- Two of these plates hang a toy digger's bucket on its arm and turn it. 10,000 a year.
- Datum: bucket pivot, in mm. An M3 screw there and another at (15, 27.5), for the syringe's rod, pass through both plates. They have no nuts and must hold in the plates; arm and rod turn on them.
- Bucket top: a panel 2.5 thick and 32.2 long. Its mid-line leaves the pivot at −20°, with corners at 7 and 40.5 from it. The plate is slid on from the side.
- Bucket back: 2.5 thick, running on from the far corner at −72° for 24.5. It is pushed on afterwards, and has a notch for this plate that ends 2.5 from the corner.
- Each panel is held by the bucket's sides at mid-length.
- The rod pushes with 15 N, so the pair passes on 0.47 N m. No glue.

Gripping only the top panel would put all 0.47 N m on that panel's side joints as a twist. Their counterparts on the back panel are 26 mm away, so if I reach both panels, each takes 470/26 = 18 N as a plain push.

The plate is therefore one laser-cut outline in 2.5 mm plywood that runs on inside the bucket. A slot 2.4 mm wide grips the top. Behind the top's far edge a toe hooks up and stands in the back's notch, so the plate can slide neither off nor sideways. A heel lies along the inside of the back, out to 15 mm from the corner.

Above the top, a horn 10.5 mm wide carries the rod's screw. Both screw holes are 2.3 mm pilots, in which the M3 screws form their threads and are loaded in shear.

The part in FreeCAD (millimetres):

```python
"""Bucket bracket."""

import FreeCAD as App
import Part
from FreeCAD import Vector

T = 2.5  # basswood plywood for model kits; each batch is measured, and slots and widths follow it
GRIP = 0.1  # a slot is so much smaller than the tab that is pressed into it; the kerf is set on a trial joint
SLIP = 0.2  # the slot is so much longer than the top that slides into it
PILOT_D = 2.3
SHELL_START = 7
SHELL_RUNS = ((33.5, -20), (24.5, -72), (24.5, -124), (35, -149))  # length and heading: top, back, floor, lip
PANEL_TRIM = 0.65  # panels end short of the sharp corners, so that their inner edges meet; the lip begins right at its blunt one
TOE_END, HEEL_END = 2.5, 15  # along the back; the toes' tips come out in the seam
BRACKET_FRONT, BRACKET_L, BRACKET_H, BRACKET_R = 5.5, 32, 14.5, 2.8
HORN_PIN, HORN_W = (15, 27.5), 10.5


def shell_corners():
    """Where each panel of the bucket begins; x runs along the panel and y points out of the bucket."""
    at, corners = App.Rotation(Vector(0, 0, 1), SHELL_RUNS[0][1]).multVec(Vector(SHELL_START, 0, 0)), []
    for length, heading in SHELL_RUNS:
        corner = App.Placement(at, App.Rotation(Vector(0, 0, 1), heading))
        corners.append(corner)
        at = corner.multVec(Vector(length, 0, 0))
    return corners


SHELL = shell_corners()


def hole(diameter, *places):
    return [Part.makeCylinder(diameter / 2, T, Vector(x, y, 0)) for x, y in places]


top, back, top_l = SHELL[0], SHELL[1], SHELL_RUNS[0][0]
heel = [top.multVec(Vector(0, 0, 0)), top.multVec(Vector(0, -BRACKET_H / 2, 0)),
        back.multVec(Vector(HEEL_END, -1.5 * T, 0)), back.multVec(Vector(HEEL_END, -T / 2, 0))]
toe = [back.multVec(Vector(TOE_END, -T / 2, 0)), back.multVec(Vector(TOE_END, T / 2, 0)),
       back.multVec(Vector(PANEL_TRIM, T / 2, 0)),
       top.multVec(Vector(top_l - PANEL_TRIM, (T - GRIP) / 2, 0)), top.multVec(Vector(top_l - PANEL_TRIM, 0, 0))]

plate = Part.makeBox(BRACKET_L, BRACKET_H, T, Vector(-BRACKET_FRONT - SHELL_START, -BRACKET_H / 2, 0))
plate = plate.makeFillet(BRACKET_R, [e for e in plate.Edges if e.BoundBox.ZLength > T / 2])
plate = plate.transformed(top.toMatrix())

# the horn's arm starts inside the plate
arm = Part.makeBox(HORN_W, HORN_PIN[1], T, Vector(HORN_PIN[0] - HORN_W / 2, 0, 0))
arm_end = Part.makeCylinder(HORN_W / 2, T, Vector(HORN_PIN[0], HORN_PIN[1], 0))

hook = Part.Face(Part.makePolygon(heel + toe + heel[:1])).extrude(Vector(0, 0, T))

# the top slides in from the side, and is gripped
slot_l = top_l - 2 * PANEL_TRIM + SLIP
slot = Part.makeBox(slot_l, T - GRIP, T, Vector(top_l - PANEL_TRIM - slot_l, -(T - GRIP) / 2, 0))
slot = slot.transformed(top.toMatrix())

bracket = plate.multiFuse([arm, arm_end, hook]).removeSplitter()
bracket = bracket.cut([slot] + hole(PILOT_D, (0, 0), HORN_PIN)).removeSplitter()

result = bracket.translated(Vector(0, 0, -T / 2))
Part.show(result)
```
